A strap under the seat of a walking trainer's wearer ends at the right thigh. Design the piece that anchors it there.
- Datum: hip axis; x forward and y up along the thigh.
- It sits on the thigh link's flat inner face, with M4 threads at x = ±31, y = −80 and −136.
- The strap is 72 high and 2 thick, centred at y = −94, and lies flat on your part. It ends at x = 16. A 3 mm bar clamps it with two M5 × 10 screws at x = 0, y = −74 and −114.
- At full hip flexion a neck 66 wide lies across the thigh's front. Its middle line runs from the hip axis forward and 18° downward. Keep 25 clear beside it for fingers.
- The neck grows out of a disc of radius 56 round the hip axis, which turns above your part and stands 4 proud of the link's face.
- At full flexion the lower front corner of the pelvic arm, level with your part, comes to x = 58, y = −128, or to x = 54, y = −142 with the hip set fully back. Fingers need the same 25 there.
- Stay within 10 of the link's face; the wearer's thigh is beyond.
- Load: 500 N, half the weight of a wearer who sags into the strap.
- 100 a year.

The strap's screws need real threads and its face must be flat, so this is a plate milled from 6061-T6, 78 × 88 × 7 mm. The M5 screws pass 5 mm of strap and bar, and the 7 mm plate takes the other 5 mm of each. At 500 N each carries 250 N.

Four countersunk M4 screws hold the plate to the link. The rear one of the upper pair lies under the strap, so the heads must be flush. The lower pair sits just below the strap's edge.

The upper front corner is cut away along a line 58 mm from the neck's middle: 33 mm of half neck and 25 mm for a finger. This cut makes the part handed.

With the hip's flexion stop at 108°, only 19 mm stay open between the front edge and the pelvic arm, and 15 mm with the hip set fully back. Cutting the plate back would not free a finger: the link's own edge, at x = 42, is nearer still. So the designers of the hip bracket and the thigh link are asked for a stop at 102°, by a stop groove 6° shorter and a stop pin set 3° round. At the worst setting that leaves 29 mm to the plate and 26 mm to the link. The plate depends on it, and must not be worn with the stop at 108°. The cut beside the neck keeps to the brief's 18°, and only gains room at 102°.

Two pockets, 5 mm deep, lighten the back. They leave a 12 mm rib down the middle for the M5 threads and a solid rim for the M4 screws. The edges toward the wearer have 3 mm chamfers.

The model, in CadQuery:

```python
"""Mirrored seat bracket, for the right thigh. The origin is on the hip axis, level with the link's face; X runs backward, against the brief's x, Y up the thigh and Z toward the wearer."""

import cadquery as cq

HIP_RANGE = (-21, 108)  # the cut keeps to the brief's neck, 18 degrees downward; the hip itself is to stop at 102
CLEARANCE = {3: 3.4, 4: 4.5, 5: 5.5, 6: 6.6}
FINGER_GAP = 25  # stays open between thigh and hip bracket at full flexion, ISO 13854
BRACKET_T, BRACKET_X = 7, 31
SEAT_Y = -94
SEAT_BRACKET = (-58, -146, (-80, -136), SEAT_Y, 20)
HIP_HALF = 33
HIP_TOP = 166


def oblong(x0, x1, y0, y1, radius, height):
    return (
        cq.Workplane("XY")
        .box(x1 - x0, y1 - y0, height, centered=(True, True, False))
        .edges("|Z")
        .fillet(radius)
        .translate(((x0 + x1) / 2, (y0 + y1) / 2, 0))
    )


def finger_room():
    """What the hip bracket's neck and a finger in front of it take of the right thigh at full flexion"""
    half = HIP_HALF + FINGER_GAP
    return oblong(-half, half, 15, HIP_TOP, FINGER_GAP, BRACKET_T).rotate((0, 0, 0), (0, 0, 1), -HIP_RANGE[1])


def make_seat_bracket():
    top, bottom, screws_y, middle, strap = SEAT_BRACKET
    plate = (
        oblong(-39, 39, bottom, top, 8, BRACKET_T)
        .cut(finger_room())
        .faces(">Z")
        .edges()
        .chamfer(3)
    )
    # for ISO 10642 heads
    plate = (
        plate.faces(">Z")
        .workplane(origin=(0, 0, 0))
        .pushPoints([(x, y) for x in (-BRACKET_X, BRACKET_X) for y in screws_y])
        .cskHole(CLEARANCE[4], 2.24 * 4, 90)
    )
    plate = (
        plate.faces(">Z")
        .workplane(origin=(0, 0, 0))
        .pushPoints([(0, middle - strap), (0, middle + strap)])
        .hole(5)
    )
    # it lies face down, so this is the left one
    for x0, x1 in ((-25, -6), (6, 25)):
        plate = plate.cut(oblong(x0, x1, bottom + 6, top - 18, 5, BRACKET_T - 2))
    return plate


part = make_seat_bracket()

result = part.mirror("YZ")
```
